This lid closes and carries the controls of a box fed with 220 V, without earth. Sizes are in mm from the middle of the box's rim.
- Box: 102 × 60 outside, 96 × 54 inside. Countersunk 2.2 tapping screws enter corner posts at (−41, −23.5) and (41, 23.5). The posts reach inward to x = 36.5 and y = 19.
- Potentiometers at (±22, −6.5): M7 bushes 6.5 long, each with a locking tab 2.8 wide and 2.2 high, 7.8 towards −x.
- Switch at (−22, 15): M6 bush.
- A 0.61 scale plate, 71 × 54, and 2 mm nuts go on top.
- Mains parts fill the corner beyond x = −6.5 and y = 3.6. Screen them from the 12 V parts, down to the board 36 below the rim, with gaps under 1 mm.
- Hold the dial wires at (0, −11) with a 2.5 mm cable tie.
- A 150 N hand may lean on it.
- Flame rating V-0.
- 1,000 a year for five years.

Besides closing the box, the lid must screen the mains and anchor wires. Moulding gives all this in one piece, and 5,000 lids carry the mould's cost. Flame-retardant ABS insulates and meets V-0.

The plate is 2.4 mm thick. That hides the 2.2 mm tabs in their holes and leaves 6.5 − 2.4 − 0.61 − 2 = 1.5 mm of bush beyond the nut. A rim 2 mm deep centres the lid with 0.25 mm of play and stops short of the corner posts.

Two walls form an L round the mains corner. They reach 35.5 mm down, to 0.5 mm above the board, and stay 0.5 mm from the box's sides. Draft thins them from 1.8 mm at the root to about 1.1 at the tip. They also stiffen the lid under a hand, which is to be tested.

A small bridge, 3 mm wide and 2 mm below the lid, takes the cable tie. The window above it lets the mould shape its upper side without a slide, and the scale plate covers the opening.

The part in FreeCAD (millimetres):

```python
"""Lid."""

import math

import FreeCAD as App
import Part
from FreeCAD import Vector

M3_CLEAR = 3.4
SUNK_HEAD, SUNK_BELOW = {2.2: (4.3, 1.3), 4: (7.5, 2.2), 5: (9.2, 2.5)}, 0.2  # across and high, DIN 7982 and DIN 965
SINK = {d: round(d + 2 * (high + SUNK_BELOW), 1) for d, (_, high) in SUNK_HEAD.items()}
BOX_L, BOX_W, BOX_H, BOX_WALL, BOX_R, LID_T, DRAFT = 102, 60, 47.6, 3, 1.5, 2.4, 0.6
LID_SCREWS = [(-41, -23.5), (41, 23.5)]
POST_W = 9
BARRIER_X, BARRIER_Y, BARRIER_T, BARRIER_GAP = -6.5, 3.6, 1.8, 0.5  # walls in the cord's end, fuse and switch
DIALS, SWITCH_AT = [(-22, -6.5), (22, -6.5)], (-22, 15)
POT_THREAD = 7
POT_TAB = (-7.8, 0)
SWITCH_THREAD = 6
PANEL_PLAY = 0.3
BOARD_T = 1.6
BOARD_Z = 10
BRIDGE_AT, BRIDGE_SPAN, BRIDGE_W, BRIDGE_T, BRIDGE_GAP, SHUT_OFF = (0, -11), 4, 3, 1.6, 2, 5  # takes a 2.5 mm cable tie


def rounded_rectangle(length, width, radius, z=0):
    arcs = []
    for i, (sx, sy) in enumerate([(1, 1), (-1, 1), (-1, -1), (1, -1)]):
        centre = Vector(sx * (length / 2 - radius), sy * (width / 2 - radius), z)
        arcs.append(Part.makeCircle(radius, centre, Vector(0, 0, 1), 90 * i, 90 * (i + 1)))
    edges = []
    for arc, following in zip(arcs, arcs[1:] + arcs[:1]):
        edges += [arc, Part.makeLine(arc.Vertexes[-1].Point, following.Vertexes[0].Point)]
    return Part.Wire(edges)


def rectangle(at, length, width, z):
    x, y = at
    corners = [(-1, -1), (1, -1), (1, 1), (-1, 1), (-1, -1)]
    return Part.makePolygon([Vector(x + sx * length / 2, y + sy * width / 2, z) for sx, sy in corners])


def hole(at, diameter):
    return Part.makeCylinder(diameter / 2, LID_T + 2, Vector(at[0], at[1], -1))


def panel_holes():
    return [hole(at, POT_THREAD + PANEL_PLAY) for at in DIALS] + [hole(SWITCH_AT, SWITCH_THREAD + PANEL_PLAY)]


def bridge_window():
    """The mould reaches the tie bridge's upper side through the lid; the dial plate covers the opening."""
    top = BRIDGE_SPAN + 2 * (BRIDGE_GAP + LID_T) * math.tan(math.radians(SHUT_OFF))
    return Part.makeLoft([
        rectangle(BRIDGE_AT, BRIDGE_SPAN, BRIDGE_SPAN, -BRIDGE_GAP),
        rectangle(BRIDGE_AT, top, top, LID_T),
    ], True, True)


def barrier_outline(shrink, z):
    x0, x1 = -BOX_L / 2 + inset + shrink, corner[0] - shrink
    y0, y1 = corner[1] + shrink, BOX_W / 2 - inset - shrink
    thick = BARRIER_T - 2 * shrink
    points = [(x0, y0), (x1, y0), (x1, y1), (x1 - thick, y1), (x1 - thick, y0 + thick), (x0, y0 + thick), (x0, y0)]
    return Part.makePolygon([Vector(x, y, z) for x, y in points])


shrink = LID_T * math.tan(math.radians(1))
plate = Part.makeLoft([
    rounded_rectangle(BOX_L, BOX_W, BOX_R),
    rounded_rectangle(BOX_L - 2 * shrink, BOX_W - 2 * shrink, BOX_R - shrink, LID_T),
], True, True)

# locating rim
rim_l, rim_w = BOX_L - 2 * BOX_WALL - 0.5, BOX_W - 2 * BOX_WALL - 0.5
rim = Part.Face(rounded_rectangle(rim_l, rim_w, 2)).extrude(Vector(0, 0, -2))
rim = rim.cut(Part.Face(rounded_rectangle(rim_l - 2.8, rim_w - 2.8, 2 - 1.4)).extrude(Vector(0, 0, -2)))
for x, y in LID_SCREWS:
    rim = rim.cut(Part.makeBox(2 * POST_W, 2 * POST_W, 4, Vector(x - POST_W, y - POST_W, -3)))

inset, corner = BOX_WALL + BARRIER_GAP, (BARRIER_X + BARRIER_T / 2, BARRIER_Y - BARRIER_T / 2)
depth = BOX_H - BOARD_Z - BOARD_T - BARRIER_GAP
barrier = Part.makeLoft([
    barrier_outline(0, 0),
    barrier_outline(depth * math.tan(math.radians(DRAFT)), -depth),
], True, True)

# tie bridge for the dial loom
depth = BRIDGE_GAP + BRIDGE_T
shrink = depth * math.tan(math.radians(DRAFT))
bridge_l = BRIDGE_SPAN + 2 * BRIDGE_T
bridge = Part.makeLoft([
    rectangle(BRIDGE_AT, BRIDGE_W, bridge_l, 0),
    rectangle(BRIDGE_AT, BRIDGE_W - 2 * shrink, bridge_l - 2 * shrink, -depth),
], True, True)

lid = plate.multiFuse([rim, barrier, bridge]).removeSplitter()

lid = lid.cut(bridge_window())
for x, y in LID_SCREWS:
    sink_depth = (SINK[2.2] - 2.5) / 2
    lid = lid.cut(hole((x, y), 2.5))
    lid = lid.cut(Part.makeCone(2.5 / 2, SINK[2.2] / 2, sink_depth, Vector(x, y, LID_T - sink_depth)))
for x, y in DIALS:  # for the tabs that keep the potentiometers from turning
    lid = lid.cut(hole((x + POT_TAB[0], y + POT_TAB[1]), M3_CLEAR))
for cutter in panel_holes():
    lid = lid.cut(cutter)

result = lid.removeSplitter()
Part.show(result)
```
